This plate spreads a 25 kg projector's weight from a tilting bracket to four adjustable arms. The bracket's foot, 36 x 44 mm, stands on the middle of the plate with M5 screws at (±10, 0) that reach 6 mm below the foot. The arms lie on the plate's top face and turn about M5 screws 50 mm from the centre, at 35 degrees either side of the x axis; the screws reach 5 mm below the arms. The projector's inserts are 110 mm out, and its case lies 8 mm below the plate's top. Order size is 1,000 a year, for indoor use.

All six screws come from above and the case is close below, so there is no room for nuts. I tap the plate itself. S235 at 5 mm gives M5 threads one diameter deep, and still leaves 3 mm to the projector; the foot's screws stand out only 1 mm.

It is a plain disc, 120 mm across, laser cut, drilled, tapped and powder coated with the threads masked. The rim lies 10 mm beyond the arm screws and supports the arms there, so they overhang by 50 mm to the inserts.

Bending is small. Half the load, 123 N, acts 80 mm outside the foot's screw: 9.8 N m. Across the 113 mm of 5 mm plate left beside that hole, it is about 21 MPa. The threads set the thickness, then, and not the strength.

The part in CadQuery (millimetres):

```python
"""Spider plate."""

from math import cos, radians, sin
import cadquery as cq

SIDES = (-1, 1)
BRACKET_HOLES = 20
SPIDER_D = 120
SPIDER_T = 5
SPIDER_R = 50
ARM_ANGLE = 35
ARM_ANGLES = (ARM_ANGLE, 180 - ARM_ANGLE, 180 + ARM_ANGLE, -ARM_ANGLE)


def polar(r, angle):
    return r * cos(radians(angle)), r * sin(radians(angle))


BRACKET_SCREWS = [(i * BRACKET_HOLES / 2, 0) for i in SIDES]
SPIDER_HOLES = BRACKET_SCREWS + [polar(SPIDER_R, a) for a in ARM_ANGLES]

plate = (
    cq.Workplane("XY")
    .circle(SPIDER_D / 2)
    .pushPoints(SPIDER_HOLES)
    .circle(5 / 2)
    .extrude(SPIDER_T)
)

result = plate
```
